Your piece is the outer half of a toy dinosaur's front left leg, which should look stout and armoured. Origin: ankle axis on the leg's seam; x back, y up, z outward.

The inner half meets it at z 0. It has screw holes for 2.2 x 6.5 mm tapping screws at (-2, 56) and (2, 13.5), each with a socket 4.75 mm wide and 1.2 deep. The leg is carried by a square stub, 7.6 mm, at (9.5, 54.9), turned so that its rear face looks 9.9 degrees downward. It reaches z 3.5, and a 2.6 mm screw enters it from behind, on the seam. The foot's ankle face is at z 12, 1.6 mm thick, with a 4.25 mm hole on the axis. A 2.65 mm slot at 8 mm radius runs 19.7 degrees, starting 35 degrees below straight ahead. The foot's claws reach 34 mm ahead of the axis. A coloured knee band, 17.6 mm high, is bonded on at (-2.5, 24.5); its hollow is 12.3 mm deep from the seam. The foot may be pulled with 90 N, shared by two sides.

A hollow shell that is seen, screwed and glued: moulded ABS, 1.6 mm thick, drawn straight off the seam. Plates 0.7 mm proud, with grooves and ribs, give the armour without paint.

Two bosses take the screws. Their ends stand 1.2 mm over the seam into the inner half's sockets, so they also line the halves up. At the hip one rib forms half of the screw's seat, and another stops the stub 0.05 mm past its end. The screw's way runs out to the back along the seam, where both halves can form it.

The lower end is open for the foot. A 4 mm peg on a thickened cheek goes through the ankle hole. With 45 N on it, 1.1 mm from its root, it sees about 8 MPa. A second peg, 4 mm, runs in the slot and limits the rocking. A 2.4 mm peg, which would suit the 2.65 mm slot, breaks when the 90 N pull the claws down: 45 x 34 / 8 = 191 N bends it to about 155 MPa, and ABS yields near 40. At 4 mm each stop peg sees about 34 MPa, and each ankle peg 27 MPa. The inner half's designer is asked for the same 4 mm on its twin, and the foot's designer for 4.25 mm slots on both sides; this peg doesn't enter a narrower one. At the knee the leg narrows to 12.3 mm, and a 0.7 mm gap is left round the band.

The part in FreeCAD (millimetres):

```python
"""Front left leg outer. X back, Y up, Z outward from the seam; the origin is the whole toy's, so the ankle axis stands at (-34, 24)."""

import math
import FreeCAD as App
import Part
from FreeCAD import Vector

THIN = 1.6  # the leg's wall
DRAFT, SLIGHT, SHUT_OFF = 1, 0.6, 3  # on walls; on ribs, bosses and bores; on the edges of openings, where steel shuts on steel
LEAD = 0.4  # chamfer that leads a peg into its hole
BIG = 2.6  # pan-head tapping screw at the hip, with the diameter of its head
SCREW_HEAD = 4.9
SCREW_LENGTH, PILOT, BOSS = 6.5, 1.75, 4.6  # of the small screws that close the leg
SEAT = 1.6  # plastic under a screw's head
CRANK = (-22, 70)
THROW = 4
GUIDE = (-22, 93)
CARRIER_STUB = 9
STUB = 7.6
STUB_END = 3.5
PLATE = 0.7
KNEE_GAP = 0.7
FRONT_LEG_ROWS = [(16, -53, -25, 14.5, 3.4), (26, -52, -24, 14.5, 3.4), (33, -48, -19.5, 14, 3.2), (40, -43, -15.5, 14, 3.2), (48, -41.5, -13, 14.3, 3.2), (57, -44.5, -12, 15.2, 3.2), (67, -46.5, -11, 15.5, 3.4), (80, -46, -11, 15.5, 3.4), (95, -43, -14, 14.5, 3.2)]
FRONT_GUARD_ROWS = [(21, -55.5, -30, 15.2, 4), (27, -55, -30, 15.2, 4), (32, -53.5, -30, 15.2, 4)]
FRONT_PLATES = [[(-55, 51, 2), (-42, 51, 2), (-40, 74, 3), (-42.5, 82, 5), (-55, 85, 2)], [(-23, 55, 2), (-5, 54, 2), (-5, 82, 2), (-15, 84, 3), (-23.5, 68, -3)]]
FRONT_RIBS = [((-14, z), (-7, z)) for z in (62, 65, 68)]
FRONT_KNEE, FRONT_ANKLE = (-36.5, 48.5), (-34, 24)
KNEE, KNEE_HALF, KNEE_FRONT = [(0, 0, 8.8), (-4.2, 0, 5)], 12.3, -6  # outline, half width and front of the leg under it
ANKLE_CHEEK = [(-15, 3.5, 3.5), (-4, -5, 7), (0, 0, 9.2)]
ANKLE_LUG, ANKLE_HALF, ANKLE_PEG_D, ANKLE_STOP = 6, 12, 4, (8, 215, 4)  # stop peg: radius, direction, diameter, which bears a pull at the claws and needs a 4.25 mm slot
FRONT_SCREWS = [(-36, 80), (-32, 37.5)]


def step_along(point, angle, distance):
    return point[0] + distance * math.cos(math.radians(angle)), point[1] + distance * math.sin(math.radians(angle))


def direction(a, b):
    return math.degrees(math.atan2(b[1] - a[1], b[0] - a[0]))


CRANK_PIN = (CRANK[0] - THROW, CRANK[1])
CARRIER_ANGLE = direction(CRANK_PIN, GUIDE)
FRONT_HIP = step_along(CRANK_PIN, CARRIER_ANGLE, CARRIER_STUB)


def rim(solid, z):
    """The edges that lie at the height z."""
    return [e for e in solid.Edges if all(abs(v.Z - z) < 1e-4 for v in e.Vertexes)]


def slab(z0, z1):
    """All that lies between two heights."""
    return Part.makeBox(400, 400, z1 - z0, Vector(-200, -200, z0))


def peg(at, z0, z1, d, draft=SLIGHT):
    """A round post of diameter d at z0 that narrows toward z1, or widens if draft is negative."""
    height, base, axis = abs(z1 - z0), Vector(at[0], at[1], z0), Vector(0, 0, z1 - z0)
    if draft:
        return Part.makeCone(d / 2, d / 2 - height * math.tan(math.radians(draft)), height, base, axis)
    return Part.makeCylinder(d / 2, height, base, axis)


def dowel(at, z0, z1, d, draft=SLIGHT):
    """A peg with a chamfered tip."""
    solid = peg(at, z0, z1, d, draft)
    return solid.makeChamfer(LEAD, rim(solid, z1))


def button(at, z0, z1, d, edge):
    """A drafted peg with a rounded tip."""
    solid = peg(at, z0, z1, d, DRAFT)
    return solid.makeFillet(edge, rim(solid, z1))


def cross_hole(x0, x1, d):
    return Part.makeCylinder(d / 2, x1 - x0).rotated(Vector(0, 0, 0), Vector(0, 1, 0), 90).translated(Vector(x0, 0, 0))


def belt(circles, z=0.0, grow=0.0):
    """The outline that runs anticlockwise round circles (x, y, r); a negative radius is a hollow corner."""
    def on(circle, angle):
        return Vector(*step_along(circle, angle, circle[2] + grow), z)

    pairs, edges = list(zip(circles, circles[1:] + circles[:1])), []
    normals = [direction(a, b) - math.degrees(math.acos((a[2] - b[2]) / math.dist(a[:2], b[:2]))) for a, b in pairs]
    for k, (a, b) in enumerate(pairs):
        arc = (normals[k] - normals[k - 1]) % 360 - 360 * (a[2] < 0)
        edges.append(Part.Arc(*(on(a, normals[k - 1] + arc * t) for t in (0, 0.5, 1))).toShape())
        edges.append(Part.LineSegment(on(a, normals[k]), on(b, normals[k])).toShape())
    return Part.Wire(edges)


def oblong(x0, x1, y0, y1, r=0.5):
    return [(x0 + r, y0 + r, r), (x1 - r, y0 + r, r), (x1 - r, y1 - r, r), (x0 + r, y1 - r, r)]


def stroke(a, b, width):
    return [(*a, width / 2), (*b, width / 2)]


def block(circles, z0, z1, grow=0.0, draft=DRAFT, edge=0.0):
    """A drafted extrusion of a belt from z0 to z1, whose far edge may be rounded."""
    if draft:
        far = grow - abs(z1 - z0) * math.tan(math.radians(draft))
        solid = Part.makeLoft([belt(circles, z0, grow), belt(circles, z1, far)], True, True)
    else:
        solid = Part.Face(belt(circles, z0, grow)).extrude(Vector(0, 0, z1 - z0))
    return solid.makeFillet(edge, rim(solid, z1)) if edge else solid


def foot_of(inset):
    """A shell's outside stands on its parting; its room reaches through it."""
    return -1.0 if inset > 0 else 0.0


def spline(points, start, end):
    """The smooth cubic through points at the parameters 0, 1, 2..., with these derivatives at its ends."""
    last = len(points) - 1
    slopes, weights = [start], [0.0]
    for k in range(1, last):
        weight = 1 / (4 - weights[-1])
        slopes.append(((points[k + 1] - points[k - 1]) * 3 - slopes[-1]) * weight)
        weights.append(weight)
    slopes.append(end)
    for k in range(last - 1, 0, -1):
        slopes[k] = slopes[k] - slopes[k + 1] * weights[k]
    poles = [points[0], points[0] + start * (1 / 3)]
    for k in range(1, last):
        poles.append((points[k] + slopes[k] * (1 / 3)) * 2 - (points[k + 1] - slopes[k + 1] * (1 / 3)))
    poles += [points[-1] - end * (1 / 3), points[-1]]
    curve = Part.BSplineCurve()
    curve.buildFromPolesMultsKnots(poles, [4] + [1] * (last - 1) + [4], [float(k) for k in range(last + 1)], False, 3)
    return curve.toShape()


def arch(y0, y1, top, n, foot, slope):
    """A section across X from y0 to y1, standing on foot. n is its fullness: 2 an ellipse, 4 nearly square."""
    y, half, high = (y0 + y1) / 2, (y1 - y0) / 2, top - foot
    lean, turns = min(slope * high, 0.6 * half), [k * math.pi / 400 for k in range(401)]
    rise = [abs(math.sin(t)) ** (2 / n) if 0 < k < 400 else 0 for k, t in enumerate(turns)]
    fine = [(y + (half - lean * r) * math.copysign(abs(math.cos(t)) ** (2 / n), math.cos(t)), foot + high * r) for t, r in zip(turns, rise)]
    run = [0]
    for a, b in zip(fine, fine[1:]):
        run.append(run[-1] + math.dist(a, b))
    points, i = [Vector(0, *fine[0])], 0
    for k in range(1, 12):
        s = run[-1] * k / 12
        while run[i + 1] <= s:
            i += 1
        t = (s - run[i]) / (run[i + 1] - run[i])
        points.append(Vector(0, *(a + (b - a) * t for a, b in zip(fine[i], fine[i + 1]))))
    points.append(Vector(0, *fine[-1]))
    pace = run[-1] / 12 / math.hypot(lean, high)
    vault = spline(points, Vector(0, -lean, high) * pace, Vector(0, -lean, -high) * pace)
    return Part.Wire([vault, Part.LineSegment(points[-1], points[0]).toShape()])


def closed(row, depth, edge_only):
    """Rows that close an end over depth, as a dome or with a rounded edge."""
    x, y0, y1, top, n = row
    half = (y1 - y0) / 2
    shrink = lambda size, f: abs(depth) * (1 - f) if edge_only else size * (1 - f)
    return [(x + depth * (1 - math.sqrt(1 - f * f)), y0 + shrink(half, f), y1 - shrink(half, f), top - shrink(top, f), n) for f in (0.15, 0.3, 0.45, 0.6, 0.72, 0.84, 0.93, 0.98, 1)]


def even(rows, count=26):
    """Rows at steps that shorten toward the ends, on curves that pass through the given ones and never overshoot them."""
    steps = [math.hypot(b[0] - a[0], max(abs(v - u) for u, v in zip(a[1:4], b[1:4]))) for a, b in zip(rows, rows[1:])]
    rates = [[(v - u) / h for u, v in zip(a, b)] for a, b, h in zip(rows, rows[1:], steps)]
    slopes, out = [rates[0], *([2 * p * q / (p + q) if p * q > 0 else 0 for p, q in zip(a, b)] for a, b in zip(rates, rates[1:])), rates[-1]], []
    for i in range(count):
        s, k = sum(steps) * (i / (count - 1) - 0.08 * math.sin(2 * math.pi * i / (count - 1))), 0
        while k < len(steps) - 1 and s > steps[k]:
            s, k = s - steps[k], k + 1
        t, h = s / steps[k], steps[k]
        out.append([(1 + 2 * t) * (1 - t) ** 2 * a + t * (1 - t) ** 2 * h * p + t * t * (3 - 2 * t) * b + t * t * (t - 1) * h * q for a, b, p, q in zip(rows[k], rows[k + 1], slopes[k], slopes[k + 1])])
    return out


def body(rows, inset=0.0, start=None, end=None, edge_only=False):
    """Half of a smooth solid on +Z, lofted through rows (x, y0, y1, top, n), or the room inset in it. start and end round it off over that depth;
    0 is a square wall, and None an open end, which the room runs past."""
    slope = lambda k, i: (rows[min(k + 1, len(rows) - 1)][i] - rows[max(k - 1, 0)][i]) / (rows[min(k + 1, len(rows) - 1)][0] - rows[max(k - 1, 0)][0])
    laid = [(r[0], *(r[i] + inset * math.hypot(1, slope(k, i)) * (1 if i == 1 else -1) for i in (1, 2, 3)), r[4]) for k, r in enumerate(rows)]
    for way, depth in ((1, start), (-1, end)):
        first, *rest = laid[::way]
        first = (first[0] + way * (-max(inset, 0) if depth is None else inset), *first[1:])
        laid = ((closed(first, way * max(depth - inset, 1), edge_only) if depth else [first]) + rest)[::way]
    laid, foot = even(laid), foot_of(inset)
    near = [(laid[max(k - 1, 0)], laid[min(k + 1, len(laid) - 1)]) for k in range(len(laid))]
    steep = [min(math.hypot(1, max(abs(b[1] - a[1]), abs(b[2] - a[2])) / (b[0] - a[0])), 4) for a, b in near]
    leans = [DRAFT * math.cos(math.pi * k / (len(laid) - 1)) for k in range(len(laid))]  # so that the end walls have draft
    wires = []
    for r, s, lean in zip(laid, steep, leans):
        wire = arch(*r[1:], foot - 0.4, math.tan(math.radians(1.5)) * s)
        wire.Placement = App.Placement(Vector(r[0], 0, 0), App.Rotation(Vector(0, 1, 0), lean))
        wires.append(wire)
    return Part.makeLoft(wires, True, False, False, 8).common(slab(foot, 100))


def upright(rows, inset=0.0, start=None, end=None, edge_only=False):
    """A body whose rows (height, front, back, half width, n) run up the side view."""
    solid = body([(z, -back, -front, half, n) for z, front, back, half, n in rows], inset, start, end, edge_only)
    return solid.rotated(Vector(0, 0, 0), Vector(0, 0, 1), 90)


def pilot(at):
    return peg(at, -7, SCREW_LENGTH + 0.5, PILOT + 0.2, SLIGHT)


def nut_boss(at):
    """The post that a tapping screw bites into; it is taken out of a shell's room."""
    return peg(at, -2, 45, BOSS, -SLIGHT)


def spigot(at, length):
    """The end of a nut boss, which reaches over the parting into the other half."""
    return dowel(at, 0.5, -length, BOSS, 0)


NEST = 1.2
SHOULDER = {"end": 10, "edge_only": True}


def knee_core(inset=0.0):
    """The part of the leg that a knee cap wraps round, in the cap's coordinates."""
    half, front = KNEE_HALF, KNEE_FRONT
    section = [(front + 3.5, -10, 3.8), (30, -10, 3.5), (30, half - 3.5, 3.5), (front + 4.1, half - 3.5, 3.5)]
    return block(section, -20, 20, -inset, 0).rotated(Vector(0, 0, 0), Vector(1, 0, 0), 90)


def knee_pocket(inset):
    return block(KNEE, -2, 25, KNEE_GAP + inset, -0.7).cut(knee_core(inset)).translated(Vector(*FRONT_KNEE, 0))


def knee_seat():
    """The seat under the knee cap, which the pocket trims to the core."""
    return block(KNEE, 0, 20, -0.5).translated(Vector(*FRONT_KNEE, 0))


def armour(rows, plates, ribs, **ends):
    """The seam round a thigh's front plate, its raised plates, and the grooves between its ribs."""
    proud, sunk = upright(rows, -PLATE, **ends), upright(rows, 0.35, **ends)
    seam = block(plates[0], -0.5, 25, 1, -SLIGHT).cut(sunk)
    return seam, [proud.common(block(plate, 0, 25)) for plate in plates], [block(stroke(a, b, 1.4), -0.5, 25, draft=-SLIGHT).cut(sunk) for a, b in ribs]


HIP_SEAT = STUB / 2 + SEAT


def at_hip(shape):
    """The shape moved to the hip, where X points back along the hip screw."""
    return shape.rotated(Vector(0, 0, 0), Vector(0, 0, 1), CARRIER_ANGLE - 90).translated(Vector(*FRONT_HIP, 0))


def hip_notches():
    """The hip screw's hole and the way to its head, from behind along the seam"""
    return [at_hip(cross_hole(STUB / 2 - 1, HIP_SEAT + 1, BIG + 0.3)), at_hip(cross_hole(HIP_SEAT, 20, SCREW_HEAD + 0.5))]


def hip_ribs():
    """The other half of the screw's seat and a rib for the stub to stop on."""
    ribs = [block(oblong(STUB / 2 + 0.25, HIP_SEAT + 0.1, -5.5, 5.5), -2, 25, draft=-SLIGHT), block(oblong(-3.5, HIP_SEAT - 0.5, -0.6, 0.6), STUB_END + 0.05, 25, draft=-SLIGHT)]
    return [at_hip(rib) for rib in ribs]


def shin_cut():
    """All that lies under the open lower edge of the front shin."""
    x, z = FRONT_ANKLE
    return block([(x - 30, 0, 1), (x + 20, 0, 1), (x + 20, z - 2.6, 1), (x - 30, z - 0.6, 1)], 16, -2, -0.4, -SHUT_OFF)


def ankle_cheek():
    return block([(x + FRONT_ANKLE[0], y + FRONT_ANKLE[1], r) for x, y, r in ANKLE_CHEEK], 0, ANKLE_HALF + 3.5, edge=1.2)


def front_leg_skin(inset):
    """The leg's outside without its ankle cheek, or the room inset in it."""
    skin = upright(FRONT_LEG_ROWS, inset, **SHOULDER).fuse(upright(FRONT_GUARD_ROWS, inset, end=0 if inset else 1.5, edge_only=True))
    if not inset:
        seam, plates, ribs = armour(FRONT_LEG_ROWS, FRONT_PLATES, FRONT_RIBS, **SHOULDER)
        skin = skin.cut(seam).fuse(plates).removeSplitter()
        groove = block(stroke(step_along(FRONT_KNEE, 10, 9), step_along(FRONT_KNEE, 10, 25), 1), -1, 25, draft=-SLIGHT)
        skin = skin.cut([*ribs, groove.cut(upright(FRONT_LEG_ROWS, 0.6, **SHOULDER))])
        skin = skin.fuse(knee_seat())
    return skin.cut(knee_pocket(inset)).removeSplitter()


def ankle_room():
    """The room for the foot's lug, which opens downward."""
    x, z = FRONT_ANKLE
    return block([(x - 12, z - 1, 4), (x, z - 10, ANKLE_LUG + 1), (x, z, ANKLE_LUG + 1)], -1, ANKLE_HALF + 0.3)


def front_leg_half():
    wall, (stop_r, stop_angle, stop_d) = ANKLE_HALF + 0.3, ANKLE_STOP
    cheek, shin = ankle_cheek(), shin_cut()
    # Above the wall's height the cheek stays whole: neither the shin's opening nor the room cuts into it
    skin = front_leg_skin(0).cut(shin)
    skin = skin.fuse(cheek.cut(shin.common(slab(-50, wall)))).removeSplitter()
    room = front_leg_skin(THIN).cut([nut_boss(p) for p in FRONT_SCREWS] + hip_ribs())
    room = room.cut([cheek.common(slab(wall, 50)), shin.common(slab(wall, 50))])
    leg = skin.cut(room).cut([ankle_room(), *hip_notches()]).removeSplitter()
    leg = leg.fuse([
        *(spigot(p, NEST) for p in FRONT_SCREWS),
        button(FRONT_ANKLE, wall + 2, wall + 3.8, 2 * 7.2, 0.5),
        button(FRONT_ANKLE, wall + 3, wall + 4.25, 2 * 4.4, 0.35),
        peg(FRONT_ANKLE, wall + 1, wall - 3, ANKLE_PEG_D, 0),
        peg(step_along(FRONT_ANKLE, stop_angle, stop_r), wall + 1, wall - 2, stop_d, 0),
    ])
    return leg.cut([pilot(p) for p in FRONT_SCREWS]).removeSplitter()


result = front_leg_half()
Part.show(result)
```
